- Closes the underside of a toy quadcopter's front arm, and is its landing leg. 300,000 a year.
- Datum: hinge axis; x along the arm, y to its left from above, z up from the finished underside. Arm centre line y -5.7.
- Arm: trough 11.7 wide at the rim, with 1 mm walls and the rim at z 0.9. Both surfaces rise 4.4 toward the hinge between x 20.7 and 17 at y -11.5, and 7 farther out at y 0.1. Pod: radius 10.5 about the rotor axis at x 73.5, drawn out to 12.5 beyond it at the tip, with ears 4.4 across round the two screws before it.
- Bosses for 1.4 x 4 screws on the centre line: x 13.2 (face z 6.3) and x 42 (z 1.9). At the pod, z 0.9: 10.3 beyond the rotor axis, and 11.3 before it, 6.5 to each side.
- Hinge shoulder to clear: 8.4 across.
- Motor, 8 x 16, axis z 6.3, from x 47.3 to 63.3: support it from below.
- Gear wheel turns above z 1.3.
- Ground: z -30.6. One leg may take the whole craft, 1.1 N.
- A blade guard needs two slots 3.2 wide and 1.3 high, 5.6 each side of the centre line, open away from the hinge.

Folding the leg into the cover saves a piece and a joint. The whole is injection moulded in ABS, 0.9 mm thick, which leaves 0.4 mm under the gear wheel.

The leg is a hollow oval, 7.2 x 6.2 mm at the root and 6.2 x 5.0 at the tip, with walls of about 1 mm. Its taper lets the core out. It stands 5.7 mm beyond the rotor axis, between the gear's centre and the outermost screw. A short hollow foot lies under the rotor axis itself.

Two curved ribs press the motor up into the arm, so it needs no screws. Lips at both sides of the pod and two tabs in the trough reach 1.2 mm inside the arm's walls with 0.08 mm of clearance at the pod and 0.14 mm in the trough, so the cover finds its place before the five screws go in. The two screws along the beam sit in recesses. Two hooks take the guard, and a window above each lets the mould form its undercut without a slide. The guard's straight tongues slide in past the leg, 4.0 to 7.2 mm from the centre line. A leg 12.8 mm wide at the root would reach 6.4 mm to each side and bar 2.4 of their 3.2 mm, so the root is 7.2 mm wide: it reaches 3.6 and clears them by 0.4. That is strong enough: the craft's 1.1 N, even sideways at the tip, bends the root with 1.1 x 30.6 = 34 N mm. Over a section modulus of 21 mm3 that is 1.6 MPa, and ABS bears about 40. Four vents lie under the motor.

The model, in CadQuery:

```python
"""Front left cover."""

import math
import cadquery as cq

ARM_WALL = 1.0
THIN = 0.9  # arm covers, battery case
SLOPE = math.tan(math.radians(0.75))  # draft
CLEAR = 1.6
RECESS = 3.1  # round a screw's head
OFFSET = 5.7  # the centre line passes outside the hinge
ARM_HALF = 5.8
ROOT_LOW = 4.4
STEP_AT, STEP_RUN, STEP_SKEW = 17.0, 3.7, 0.6
EYE_R = 5.6
SEAT_D = 8.4
HEEL = [(-3.0, -4.4), (7.0, -OFFSET - ARM_HALF)]
THROAT = [(9.5, ARM_HALF - OFFSET), (3.4, 4.2)]
ARM_SCREWS = (13.2, 42.0)
FRONT = dict(z=28.3, length=73.5)  # the height of the arm's underside in the craft, and its length from hinge to rotor axis
POD_R = 10.5
POD_TIP = 12.5
EAR = (-11.3, 6.5)
EAR_D = 4.4
TIP_SCREW, OIL_HOLE = 10.3, -8.0
POD_SCREWS = [(TIP_SCREW, 0), EAR, (EAR[0], -EAR[1])]
COVER_VENTS = (-15.4, -22.4)
FOOT_D, FOOT_H, CLIP_X, CLIP_Y = 5.5, 3.0, -3.7, 5.6
GROUND = -2.3  # in the craft's heights, where this part's z 0 is at 28.3; 3 under the belly's lowest point
COVER_LIP, COVER_TAB_X = 1.2, 30.0  # locate a cover in its arm
LEG_AT, LEG_ROOT, LEG_TIP, LEG_WALL = 5.7, (6.2, 7.2), (5.0, 6.2), 1.0  # narrow enough to stand between the guard's tongues
MOTOR_D = 8.0
MOTOR_L = 16.0
MOTOR_X = 10.2
MOTOR_Z = 6.3
SADDLES = (-12.6, -25.1)
PRESS = 0.04
SIDES = (-1, 1)


def both(half):
    """A whole outline from the half on one side."""
    return [*half, *((p[0], -p[1], *p[2:]) for p in half[::-1] if p[1])]


def rect(x0, x1, y0, y1, r=0):
    return [(x0, y0, r), (x1, y0, r), (x1, y1, r), (x0, y1, r)]


def oval(x, y, length, width):
    return rect(x - length / 2, x + length / 2, y - width / 2, y + width / 2, 0.47 * min(length, width))


def outline(points, offset=0.0, inset=0.0, plane="XY"):
    """A closed wire through corners (x, y, radius), moved in by inset."""
    p = [cq.Vector(q[0], q[1], 0) for q in points]
    hand = math.copysign(1, sum(p[k - 1].cross(p[k]).z for k in range(len(p))))
    ends = []
    for k, q in enumerate(points):
        a, b = (p[k] - p[k - 1]).normalized(), (p[(k + 1) % len(p)] - p[k]).normalized()
        turn = math.atan2(a.cross(b).z, a.dot(b))
        left = cq.Vector(-a.y - b.y, a.x + b.x, 0).normalized()
        corner = p[k] + left * (hand * inset / math.cos(turn / 2))
        if len(q) > 2 and q[2]:
            r = max(q[2] - inset * hand * math.copysign(1, turn), 0.2)
            run = r * abs(math.tan(turn / 2))
            ends.append((corner - a * run, corner + left * math.copysign(r / math.cos(turn / 2) - r, turn), corner + b * run))
        else:
            ends.append((corner,))
    wire = cq.Workplane(plane).workplane(offset=offset).moveTo(ends[-1][-1].x, ends[-1][-1].y)
    for this in ends:
        wire = wire.lineTo(this[0].x, this[0].y)
        if len(this) == 3:
            wire = wire.threePointArc((this[1].x, this[1].y), (this[2].x, this[2].y))
    return wire.close()


def loft(*outlines):
    return cq.Workplane(obj=cq.Solid.makeLoft([o.val() for o in outlines], True))


def prism(points, z0, z1, inset=0.0, true_at=None, slope=SLOPE):
    """An outline drawn from z0 to z1, narrowing by the draft; it has its size at z0 or at true_at."""
    at, way = z0 if true_at is None else true_at, math.copysign(slope, z1 - z0)
    return loft(*(outline(points, z, inset + way * (z - at)) for z in (z0, z1)))


def plate(points, z0, z1, inset=0.0):
    return outline(points, z0, inset).extrude(z1 - z0)


def rod(x, y, z0, z1, d):
    return cq.Workplane("XY", origin=(x, y, z0)).circle(d / 2).extrude(z1 - z0)


def taper(x, y, z0, z1, d):
    """A boss or cored hole, d across at z0, narrowing by the draft."""
    height = abs(z1 - z0)
    cone = cq.Solid.makeCone(d / 2, d / 2 - SLOPE * height, height, cq.Vector(x, y, z0), cq.Vector(0, 0, z1 - z0))
    return cq.Workplane(obj=cone)


def arm_plan(length):
    return [*HEEL, (length - 4, -OFFSET - ARM_HALF), (length - 4, ARM_HALF - OFFSET), (*THROAT[0], 5), THROAT[1]]


def pod_plan(length):
    """The egg: a round gear room drawn out to the tip screw."""
    half = [(-POD_R, POD_R * 0.414, POD_R - 0.1), (-POD_R * 0.414, POD_R, POD_R - 0.1), (POD_R * 0.36, POD_R, POD_R - 0.3), (POD_TIP, 4.0, 7)]
    return [(length + x, y - OFFSET, r) for x, y, r in both(half)]


def under_arm(z):
    """All below the arm's stepped underside, raised by z."""
    reach = 12
    y0, y1 = -OFFSET - ARM_HALF - reach, reach + 5
    step_line = [(-40, ROOT_LOW + z), (STEP_AT + 0.6 * z, ROOT_LOW + z), (STEP_AT + STEP_RUN + 0.6 * z, z), (130, z)]
    profile = [(x - STEP_SKEW * reach, h) for x, h in [*step_line, (130, -40), (-40, -40)]]
    # Drawn across the arm along the slanted step
    wire = outline(profile, -y0, plane="XZ").val()
    return cq.Workplane(obj=cq.Solid.extrudeLinear(wire, [], cq.Vector(STEP_SKEW * (y1 - y0), y1 - y0, 0)))


def leg_skin(inset=0.0):
    """Under a front pod, down to the level of the rear feet."""
    x, y = FRONT["length"] + LEG_AT, -OFFSET
    return loft(
        outline(oval(x, y, *LEG_ROOT), THIN if inset else 0.1, inset),
        outline(oval(x + 0.2, y, *LEG_TIP), 1.4 * inset + GROUND - FRONT["z"], inset),
    )


def cover_fittings(length):
    """Saddles that shut the motor in from below, and the lips that locate the cover in pod and beam."""
    top, fit = THIN + COVER_LIP, ARM_WALL + 0.08
    can = cq.Workplane("YZ", origin=(length - MOTOR_X, -OFFSET, MOTOR_Z)).circle((MOTOR_D - PRESS) / 2).extrude(-MOTOR_L)
    saddles = [
        prism(rect(length + x - 0.6, length + x + 0.6, -OFFSET - 4, 4 - OFFSET), THIN - 0.1, MOTOR_Z - 2.4).cut(can)
        for x in SADDLES
    ]
    lips = (
        prism(pod_plan(length), THIN - 0.1, top, fit, THIN, 0.15)
        .cut(plate(pod_plan(length), 0, 3, fit + 1.05))
        .intersect(plate(rect(length - 5.5, length + 5, -20, 20), 0, 3))
    )
    tabs = [
        prism(
            rect(COVER_TAB_X - 2.5, COVER_TAB_X + 2.5, s * (ARM_HALF - fit) - OFFSET, s * (ARM_HALF - fit - 1.2) - OFFSET),
            THIN - 0.1, top, 0, THIN, 0.15,
        )
        for s in SIDES
    ]
    return [*saddles, lips, *tabs]


def arm_cover():
    length = FRONT["length"]
    part = (
        plate(arm_plan(length), -1, 8, 0.06)
        .union(rod(0, 0, -1, 8, 2 * EYE_R - 0.12))
        .union(plate(pod_plan(length), -1, 8))
    )
    for x, y in POD_SCREWS[1:]:
        part = part.union(rod(length + x, y - OFFSET, -1, 8, EAR_D))
    part = part.intersect(under_arm(THIN)).cut(under_arm(0)).cut(rod(0, 0, 0, 8, SEAT_D + 0.6))
    for fitting in cover_fittings(length):
        part = part.union(fitting)
    for x, z in zip(ARM_SCREWS, (ROOT_LOW, 0)):
        part = (
            part.union(rod(x, -OFFSET, z + 0.1, z + 1.9, RECESS + 2 * THIN))
            .cut(rod(x, -OFFSET, z, z + 1, RECESS))
            .cut(rod(x, -OFFSET, z, z + 2, CLEAR))
        )

    # Foot, and the two clips for a blade guard
    part = part.union(taper(length, -OFFSET, 0.1, -FOOT_H, FOOT_D).edges("<Z").fillet(0.4))
    part = part.cut(taper(length, -OFFSET, THIN, THIN - FOOT_H, FOOT_D - 2 * THIN))
    hook = [(-1.2, 0.1), (-1.2, -2.4, 0.5), (2.6, -2.4, 0.3), (2.6, -1.3), (0, -1.3), (0, 0.1)]
    clip = [(length + CLIP_X + x, *rest) for x, *rest in hook]
    for s in SIDES:
        y = s * CLIP_Y - OFFSET
        part = part.union(outline(clip, -y - 1.6, plane="XZ").extrude(3.2))
        part = part.cut(plate(rect(length + CLIP_X, length + CLIP_X + 3.7, y - 1.8, y + 1.8), 0, THIN))

    # Leg
    part = (
        part.union(leg_skin().edges("<Z").fillet(0.6))
        .cut(leg_skin(LEG_WALL))
        .cut(rod(length + LEG_AT + 0.2, -OFFSET, GROUND - FRONT["z"], -10, CLEAR))
    )

    # Screw holes, oil hole and vents
    for x, y in [*POD_SCREWS, (OIL_HOLE, 0)]:
        part = part.cut(rod(length + x, y - OFFSET, 0, THIN, CLEAR))
    for x in COVER_VENTS:
        for s in SIDES:
            part = part.cut(plate(oval(length + x, s * 1.85 - OFFSET, 3.6, 2.2), 0, THIN))
    return part


result = arm_cover()
```
